Please design the deck that closes a small quadcopter's frame, guides air into its rotors and carries the battery. Millimetres; x left, y aft, z up from the ground.

The lower frame ends at z 27, with 39.5 radius walls round rotor axes (±56.5, −45.5) and (±42.5, 45.5). It offers ring seats at z 17.4 outside 66 openings, and screw wells at (±24, 10), (0, 30), (0, 44) with seats at z 21.5 for 1.7 × 5 screws from below. In the nose a camera, 38 wide, tilts about y −51, z 23.6, and needs 10 above and behind that axis. Keys on its barrels, 15 long, lie on the lower frame out to x ±20.3, with their tops at z 24.2; the deck holds them down. Guard pegs, 1.2 thick, enter from above at radius 37.7, ±45° from outboard. Counted from outboard toward the tail, the guards' hooks, 4.4 wide, drop past the rim outside radius 38.85 at 100, −6, −35 and −125° in front and at −79, 5 and 125° behind; three 0.7 motor leads cross each ring seat at 116° in front and −133° behind.

The battery slides in from aft: 31.6 wide, underside z 33 along its middle and 33.2 at its sides, front y −19. There it meets an XT30 socket, 10.2 × 5.2, axis z 41.6, with grip grooves 2 wide at y −26.6; the deck takes the plug's push. A lamp board, 23 × 9 × 0.8, stands at y −53.6, lower edge z 43. Canopy posts of 3.7 pass at (±10.5, −36.3) and (±19.5, −2.7). The canopy stands on the deck as far as y 50, about 22 to each side abreast of the front rotor axes, 24 at its widest near y −32 and 19 at the rear ducts, so it overhangs all four; its ribs hold socket and lamp board down. We build 200,000 a year.

Air, battery and connector all need their surfaces in fixed relation, and one ABS moulding gives that. Everything on it opens up or down, so the mould needs no slides.

The deck is 1 mm thick. Each duct opens from 66 mm at the throat to about 75 mm at the deck in a smooth curve, and its lining hangs down to the ring seat. Inboard, where the canopy stands, the curve is cut short: the front mouths end in a steep wall, and the deck covers up to 9 mm of the rear throats. That leaves the rear mouths about 62 mm wide across the craft instead of 75; an outlet in each rear lining lets the rotor draw air from inside the frame there. Behind the lining there is room for lamps and leads.

Rails stand 0.25 mm off each side of the battery, and flare by 1 mm over their last 5 mm so that it finds its way in. The socket sits in a tower. A rib in its groove takes push and pull, and two gussets pass the push on to the hood over the camera bay.

The guard pegs get slots of 2.0 × 1.4 mm, long fore and aft, because the guards may shrink differently from the deck. The screw bosses are 3.7 mm across and reach down into the wells. A hatch ahead of the socket passes the cables.

CAD program (FreeCAD, mm):

```python
"""Upper frame."""

import math
import FreeCAD as App
import Part
from FreeCAD import Vector

WALL, RIB, PLAY, EDGE_PLAY, DRAFT, SHUT_OFF = 1.0, 1.1, 0.1, 0.2, 1.0, 3.2
FRONT_X, REAR_X, ROTOR_Y = 56.5, 42.5, 45.5
DUCT_R = 39.5
LIP_R = 37.6
THROAT_R = 33.0
SEAT_Z = 17.4
THROAT_Z = 19.2
SPLIT_Z = 27.0
DECK_Z = 28.0
FLARE_MID = (34.3, 23.6)
LINING_BACK = [(34.1, SEAT_Z + PLAY), (34.2, 19.5), (34.8, 22.0), (35.8, 24.0), (38.0, SPLIT_Z)]
SLOT_R, NOSE_NOTCH_R = 7.5, 22.0
TAIL_NOTCH_R = 7.5
PLINTH = [(20.3, -58.6), (20.3, -50), (23.3, -37), (23.3, -20), (20, 5), (19.2, 20), (18, 49.6)]
HOOKS = {"front": (100, -6, -35, -125), "rear": (-79, 5, 125)}  # the guards' hooks, in degrees from outboard toward the tail
CHANNEL = {"front": 116, "rear": -133}
PEG_ANGLES = (45, -45)
PEG_R = 37.7
PEG_SLOT = (2.0, 1.4)
OUTLET_X, OUTLET_Y, OUTLET_Z = (7.2, 10.1), (40.6, 47.8), 24.0
SCREW_L = 5.0
PILOT_D = 1.3
BOSS_D = 3.7
JOINT_Z = 21.5
FRAME_SCREWS = [(24, 10), (-24, 10), (0, 30), (0, 44)]
NOSE_SCREWS = [(10.5, -36.3), (-10.5, -36.3)]
FLANK_SCREWS = [(19.5, -2.7), (-19.5, -2.7)]
CANOPY_SCREWS = NOSE_SCREWS + FLANK_SCREWS
HOOK_W = 4.4
BARB_R = 38.85
TAIL_Y = 50.0
LAMP_BOARD = (23.0, 9.0, 0.8)
LAMP_Y = -53.6
LAMP_Z = 43.0
HOOD = [(-40.4, 31.0), (-46.5, 36.6), (-56.9, 40.6)]
CAMERA_Y = -51.0
CAMERA_Z = 23.6
BARREL_OUT = 19.0
CHEEK_X = 19.2
BAY_Y = -40.4
EAR_T = 1.2
KEY_L = 15.0
KEY_X = 20.3
PACK_FRONT = -19.0
PACK_Z = 33.0
PACK_W = 15.8
PACK_PLAY = 0.25
GUIDES, GUIDE_FLARE = [(-14.0, -9.0), (10.0, 18.0)], (5.0, 1.0)
CELL = (28.0, 55.0, 8.0)
CELL_Z = 34.2
CELL_TOP = CELL_Z + CELL[2]
PAD = (16.0, 47.0, 2.0)
CHARGE_Z = CELL_TOP + PAD[2]
XT30 = (10.2, 5.2)
XT30_PITCH = 5.0
XT30_Z = CHARGE_Z - XT30[1] / 2
SOCKET_L = 9.4
SOCKET_GROOVE = (7.6, 2.0, 0.5)
GUSSET_X = 5.9
SOCKET_BACK, GROOVE_Y = PACK_FRONT - SOCKET_L, PACK_FRONT - SOCKET_GROOVE[0]
DUCTS = [("front", 1), ("front", -1), ("rear", -1), ("rear", 1)]


def tan(degrees):
    return math.tan(math.radians(degrees))


def polar(r, degrees):
    return Vector(r * math.cos(math.radians(degrees)), r * math.sin(math.radians(degrees)), 0)


def centre(end, side=1):
    return Vector(side * FRONT_X, -ROTOR_Y, 0) if end == "front" else Vector(side * REAR_X, ROTOR_Y, 0)


def around(end, side, angle=0):
    """The place on a duct's axis whose x points along that angle."""
    return App.Placement(centre(end, side), App.Rotation(Vector(0, 0, 1), angle if side > 0 else 180 - angle))


def placed(shape, places):
    """Copies of a shape, one at each place."""
    return [shape.transformed(place.toMatrix()) for place in places]


def both(half):
    """A closed outline from its left half."""
    return [*half, *[(-x, y) for x, y in reversed(half)]]


def polygon(points):
    return Part.makePolygon([*points, points[0]])


def turned(points):
    face = Part.Face(polygon([Vector(r, 0, z) for r, z in points]))
    return face.revolve(Vector(0, 0, 0), Vector(0, 0, 1), 360)


def post(x, y, tip, root, d, draft=DRAFT):
    """A boss or core pin along z: d across at its tip, growing toward its root."""
    pin = turned([(0, tip), (d / 2, tip), (d / 2 + abs(root - tip) * tan(draft), root), (0, root)])
    return pin.translated(Vector(x, y, 0))


def block(xs, ys, tip, root, draft=0.0):
    """A rib or pocket along z, to its sizes at the tip and growing toward its root."""
    (x0, x1), (y0, y1) = sorted(xs), sorted(ys)
    return tapered([(x0, y0), (x1, y0), (x1, y1), (x0, y1)], tip, root, draft)


def across(points, x0, x1):
    """A side view (y, z) drawn out from x0 to x1."""
    face = Part.Face(polygon([Vector(x0, y, z) for y, z in points]))
    return face.extrude(Vector(x1 - x0, 0, 0))


def inset(points, by):
    """The polygon with each side moved inward."""
    turn = math.copysign(1, sum(a[0] * b[1] - b[0] * a[1] for a, b in zip(points, [*points[1:], points[0]])))
    out = []
    for a, b, c in zip([points[-1], *points], points, [*points[1:], points[0]]):
        m, n = (Vector(p[1] - q[1], q[0] - p[0], 0).normalize() * turn for p, q in ((a, b), (b, c)))
        corner = Vector(b[0], b[1], 0) + (m + n) * (by / (1 + m.dot(n)))
        out.append((corner.x, corner.y))
    return out


def tapered(points, tip, root, draft):
    """A plan view drawn out along z, growing from tip to root."""
    wires = []
    for z, more in ((tip, 0), (root, abs(root - tip) * tan(draft))):
        wires.append(polygon([Vector(x, y, z) for x, y in inset(points, -more)]))
    return Part.makeLoft(wires, True, True)


def notch(a, b, r):
    """The centre of the hollow of radius r that touches two ducts, left of the way from b to a, or right of it for a negative r."""
    way = (b - a).normalize()
    return (a + b) * 0.5 - Vector(-way.y, way.x, 0) * math.copysign(math.sqrt((DUCT_R + abs(r)) ** 2 - ((b - a).Length / 2) ** 2), r)


def outline():
    """The plan of the frame: four ducts and the four hollows between them."""
    fl, fr, rr, rl = (centre(*d) for d in DUCTS)
    ring = [fl, notch(fl, rl, -SLOT_R), rl, notch(rl, rr, TAIL_NOTCH_R), rr, notch(rr, fr, -SLOT_R), fr, notch(fr, fl, NOSE_NOTCH_R)]
    edges = []
    for k, here in enumerate(ring):
        before, after = ring[k - 1] - here, ring[(k + 1) % 8] - here
        start, end = (math.degrees(math.atan2(v.y, v.x)) for v in (before, after))
        if k % 2:
            r, sweep = before.Length - DUCT_R, -((start - end) % 360)
        else:
            r, sweep = DUCT_R, (end - start) % 360
        edges.append(Part.Arc(*[here + polar(r, start + sweep * t) for t in (0, 0.5, 1)]).toShape())
    return Part.Face(Part.Wire(edges))


def hook_places():
    return [around(end, side, a) for end, side in DUCTS for a in HOOKS[end]]


def rim_gates():
    """Where the melt enters the lower frame: on its rim, in the slot between the ducts of each side."""
    slot = notch(centre("front"), centre("rear"), -SLOT_R)
    return [App.Placement(Vector(s * (slot.x - SLOT_R - WALL / 2), slot.y, SPLIT_Z), App.Rotation()) for s in (1, -1)]


def flare():
    """The bell mouth of a duct."""
    throat, lip = Vector(THROAT_R, 0, THROAT_Z), Vector(LIP_R, 0, DECK_Z)
    mouth = Part.Arc(throat, Vector(FLARE_MID[0], 0, FLARE_MID[1]), lip).toShape()
    rest = Part.makePolygon([lip, Vector(LIP_R, 0, DECK_Z + 0.5), Vector(0, 0, DECK_Z + 0.5), Vector(0, 0, THROAT_Z), throat])
    return Part.Face(Part.Wire([mouth, *rest.Edges])).revolve(Vector(0, 0, 0), Vector(0, 0, 1), 360)


def plinth():
    """The canopy's footing, which reaches down into the ducts that it overhangs."""
    return tapered(both(PLINTH), DECK_Z + 1, SEAT_Z - 1, SHUT_OFF)


def peg_slot():
    """A slot for a guard's peg, long in y."""
    r = PEG_SLOT[1] / 2
    h, z = PEG_SLOT[0] / 2 - r, DECK_Z - 2.8
    a, b, c, d = Vector(r, -h, z), Vector(r, h, z), Vector(-r, h, z), Vector(-r, -h, z)
    wire = Part.Wire([
        Part.LineSegment(a, b).toShape(),
        Part.Arc(b, Vector(0, h + r, z), c).toShape(),
        Part.LineSegment(c, d).toShape(),
        Part.Arc(d, Vector(0, -h - r, z), a).toShape(),
    ])
    return Part.Face(wire).extrude(Vector(0, 0, 3))


def rounded_box(length, width, height, r, middle):
    """A box with rounded upright edges, placed by the middle of its underside."""
    box = Part.makeBox(length, width, height, middle - Vector(length / 2, width / 2, 0))
    return box.makeFillet(r, [e for e in box.Edges if e.BoundBox.ZLength > height / 2])


def hood(lift, half):
    """The roof of the camera's bay, to the given height over its underside."""
    line = [(y + lift * 0.75, z + lift * 0.75) for y, z in HOOD[:-1]]
    nose = (HOOD[-1][0] - (WALL - lift) * 5, HOOD[-1][1] + lift + (WALL - lift) * 1.9)
    return across([(BAY_Y + lift + 0.15, SPLIT_Z - (lift < WALL)), *line, nose, (nose[0], SPLIT_Z - (lift < WALL))], -half, half)


def hood_sides():
    """The hood narrows upward inside the canopy."""
    return tapered(both([(14.8, -62), (14.8, -35)]), HOOD[-1][1] + 2, SPLIT_Z - 1, 14)


def cradle(inside=0.0):
    """The tower that carries the battery's socket."""
    return block((inside - XT30[0] / 2 - 1.2, XT30[0] / 2 + 1.2 - inside), (SOCKET_BACK - 1.1 + inside, PACK_FRONT - 0.12 - inside),
                 XT30_Z + 1.8 if not inside else XT30_Z - XT30[1] / 2 - inside, SPLIT_Z - (inside > 0), 0.6)


def socket_key(tip, root):
    """A rib that enters one of the grooves of the battery's socket, and takes the plug's push and pull."""
    return block((1 - XT30[0] / 2, XT30[0] / 2 - 1), [GROOVE_Y + s * (SOCKET_GROOVE[1] / 2 - PLAY) for s in (1, -1)], tip, root, 0.5)


def guide(side, start, end):
    """A rail beside the battery, flared toward the tail."""
    x, (run, out) = PACK_W + PACK_PLAY, GUIDE_FLARE
    plan = [(x, start), (x + WALL, start), (x + WALL, end), (x + WALL + out, end + run), (x + out, end + run), (x, end)]
    return tapered([(side * u, y) for u, y in plan], PACK_Z + 2.5, DECK_Z - 0.5, 0.6)


def outlets():
    """Under the canopy's overhang the rear rotors draw air through the belly's vents and over the boards."""
    return [block([s * x for x in OUTLET_X], OUTLET_Y, OUTLET_Z, DECK_Z + 0.1, SHUT_OFF) for s in (1, -1)]


def make_upper_frame():
    ducts = [around(*d) for d in DUCTS]
    pegs = [polar(PEG_R, a) for a in PEG_ANGLES]
    frame = outline().translated(Vector(0, 0, SPLIT_Z)).extrude(Vector(0, 0, DECK_Z - SPLIT_Z))

    # Duct linings, cored out where the canopy stands over them
    linings = Part.makeCompound(placed(turned([(0, LINING_BACK[0][1]), *LINING_BACK, (0, SPLIT_Z)]), ducts))
    core = tapered(inset(both([(PLINTH[2][0] - 8, PLINTH[2][1] + 8), *PLINTH[3:]]), WALL + 0.3), DECK_Z, SEAT_Z - 1, 1)
    core = core.cut(placed(post(0, 0, SEAT_Z - 2, DECK_Z + 1, 2 * LINING_BACK[0][0] + 0.2, 0.6), ducts))
    frame = frame.fuse(linings.cut(core).Solids)

    # Pads that hold down the keys of the camera barrels
    frame = frame.fuse([block((s * BARREL_OUT, s * (KEY_X + 0.1)), (CAMERA_Y - KEY_L / 2 + 0.5, CAMERA_Y + KEY_L / 2), CAMERA_Z + EAR_T / 2 + PLAY, SPLIT_Z + 0.1, 0.6) for s in (1, -1)])

    flares = Part.makeCompound(placed(flare(), ducts)).cut(plinth())
    flares = flares.cut([s for peg in pegs for s in placed(post(peg.x, peg.y, DECK_Z + 1, THROAT_Z, 3.7, 3), ducts)])
    frame = frame.cut(flares.Solids)
    frame = frame.cut(placed(turned([(0, SEAT_Z), (THROAT_R + 0.05, SEAT_Z), (THROAT_R, THROAT_Z), (THROAT_R - 0.2, SPLIT_Z), (0, SPLIT_Z)]), ducts))

    # Slots for the guards' pegs, which take up the difference in shrinkage
    frame = frame.cut([s for peg in pegs for s in placed(peg_slot().translated(peg), ducts)])

    # Ways for the guards' barbs and the motor leads
    frame = frame.cut(placed(block((BARB_R - 0.2, 42), (-HOOK_W / 2 - 0.3, HOOK_W / 2 + 0.3), SPLIT_Z - 1, DECK_Z + 1), hook_places()))
    frame = frame.cut(placed(block((THROAT_R - 1, THROAT_R + 2.5), (-1.9, 1.9), SEAT_Z + 1.5, SEAT_Z - 1, 3), [around(end, side, CHANNEL[end]) for end, side in DUCTS]))

    # Room for the stubs of the lower frame's gates
    frame = frame.cut(placed(block((-0.9, 0.9), (-1.8, 1.8), -1, 2), rim_gates()))

    # The camera's bay and its hood
    frame = frame.cut(block((-CHEEK_X, CHEEK_X), (-70, BAY_Y + 0.1), DECK_Z + 1, SEAT_Z, 0.5))
    roof = hood(WALL, CHEEK_X - 0.4).common(hood_sides())
    # Slotted posts for the lamp board
    roof = roof.fuse([block((s * (LAMP_BOARD[0] / 2 - 1.2), s * (LAMP_BOARD[0] / 2 + 1.3)), (LAMP_Y - 2, LAMP_Y + 1.2), LAMP_Z + 3, HOOD[1][1], 0.6) for s in (1, -1)])
    roof = roof.cut(block((-LAMP_BOARD[0] / 2 - EDGE_PLAY, LAMP_BOARD[0] / 2 + EDGE_PLAY), (LAMP_Y - LAMP_BOARD[2] - PLAY, LAMP_Y + PLAY), LAMP_Z, LAMP_Z + 4))
    roof = roof.cut(hood(0, CHEEK_X + 1))
    frame = frame.fuse(roof.Solids)

    # Socket tower with two gussets that pass the plug's push on to the hood, cable hatch, and an airway over the main board
    frame = frame.fuse(cradle())
    gussets = Part.makeCompound([block((s * GUSSET_X, s * (GUSSET_X + RIB)), (BAY_Y + 0.6, SOCKET_BACK + 1), XT30_Z - 3, DECK_Z - 0.5, 0.6) for s in (1, -1)])
    gussets = gussets.common(across([(BAY_Y, SPLIT_Z), (BAY_Y, HOOD[0][1] + 1), (SOCKET_BACK - 2, XT30_Z - 3.5), (PACK_FRONT, XT30_Z - 3.5), (PACK_FRONT, SPLIT_Z)], -9, 9))
    frame = frame.fuse(gussets.Solids)
    frame = frame.cut(cradle(WALL))
    floor = XT30_Z - XT30[1] / 2
    frame = frame.cut(block((-XT30[0] / 2 - PLAY, XT30[0] / 2 + PLAY), (SOCKET_BACK - PLAY, PACK_FRONT + 1), floor, floor + 6, 0.6))
    frame = frame.cut(block((-XT30_PITCH / 2 - 1.4, XT30_PITCH / 2 + 1.4), (SOCKET_BACK - 3, SOCKET_BACK + 1), floor + 0.3, floor + 6, DRAFT))
    frame = frame.fuse(socket_key(floor + SOCKET_GROOVE[2] - 0.05, floor - 0.3))
    frame = frame.cut([
        rounded_box(2 * GUSSET_X - 0.4, SOCKET_BACK - BAY_Y - 3, 3, 1, Vector(0, (BAY_Y + SOCKET_BACK) / 2, SPLIT_Z - 1)),
        rounded_box(17, 36, 3, 3, Vector(0, 2, SPLIT_Z - 1)),
        *[Part.makeCylinder(BOSS_D / 2 + 0.2, 3, Vector(x, y, SPLIT_Z - 1)) for x, y in CANOPY_SCREWS],
    ])
    frame = frame.cut(outlets())

    # Rails for the battery, and the wall that sets the canopy's tail
    frame = frame.fuse([guide(s, *ys) for s in (1, -1) for ys in GUIDES])
    frame = frame.fuse([block((s * 10.5, s * (10.5 + WALL)), (GUIDES[0][0], TAIL_Y - 1), PACK_Z + 0.1, DECK_Z - 0.5, 0.6) for s in (1, -1)])
    frame = frame.fuse(block((-PACK_W - 0.9, PACK_W + 0.9), (TAIL_Y - 0.7 - WALL, TAIL_Y - 0.7), PACK_Z - 0.2, DECK_Z - 0.5, 0.6))

    # Bosses for the frame screws
    frame = frame.fuse([post(x, y, JOINT_Z, SPLIT_Z + 0.5, BOSS_D) for x, y in FRAME_SCREWS])
    frame = frame.cut([post(x, y, JOINT_Z + SCREW_L - 0.2, JOINT_Z - 1, PILOT_D - 0.05, 0.6) for x, y in FRAME_SCREWS])
    return frame.removeSplitter()


result = make_upper_frame()
Part.show(result)
```
